A router's portal stands on two hollow steel columns. Each needs cross walls inside its straight middle part, to keep its section square.

- Inside of the column, from its axis: walls at ±205 mm across the machine and ±210 mm front to back. The long corners carry weld beads.
- Just above and just below the straight part, one wall bends outward by 27 to 29°. With the machine's head over this column, the wall pushes sideways at the bend with about 3.5 kN.
- A bundle of cables rises along the axis. It fills 30 mm across the machine and 160 mm front to back.
- The column is welded shut afterwards, except for a hatch near its foot; indoor air.
- Two in each column, 240 a year.

The rib has to carry 3.5 kN across the column and let the cables through. A flat plate does both, so it is laser cut from 15 mm S235, which can be welded to the walls that stand when it goes in.

It measures 410 by 420 mm and touches all four walls, so the section cannot lean into a diamond shape. The corners are rounded by 10 mm to stay off the weld beads.

A round hole of 220 mm in the middle passes the 160 mm bundle with 30 mm to spare at each end. A round hole has no corners where a crack could start. Beside it, 420 − 220 = 200 mm of plate remains: 3,500 / (200 × 15) = 1.2 MPa. Strength therefore does not set the thickness; stiffness and easy welding do.

CAD program (CadQuery, mm):

```python
"""Column rib."""

import cadquery as cq

BEAM_D = 450
COLUMN_W = 440
COLUMN_WALL = 15

COLUMN_OUT = COLUMN_W / 2
COLUMN_DEPTH = BEAM_D - 2 * COLUMN_WALL

result = (
    cq.Workplane("XY")
    .rect(2 * (COLUMN_OUT - COLUMN_WALL), COLUMN_DEPTH)
    .extrude(COLUMN_WALL)
    .edges("|Z")
    .fillet(10)
    .faces(">Z")
    .workplane(origin=(0, 0, COLUMN_WALL))
    .hole(2 * 110)
)
```
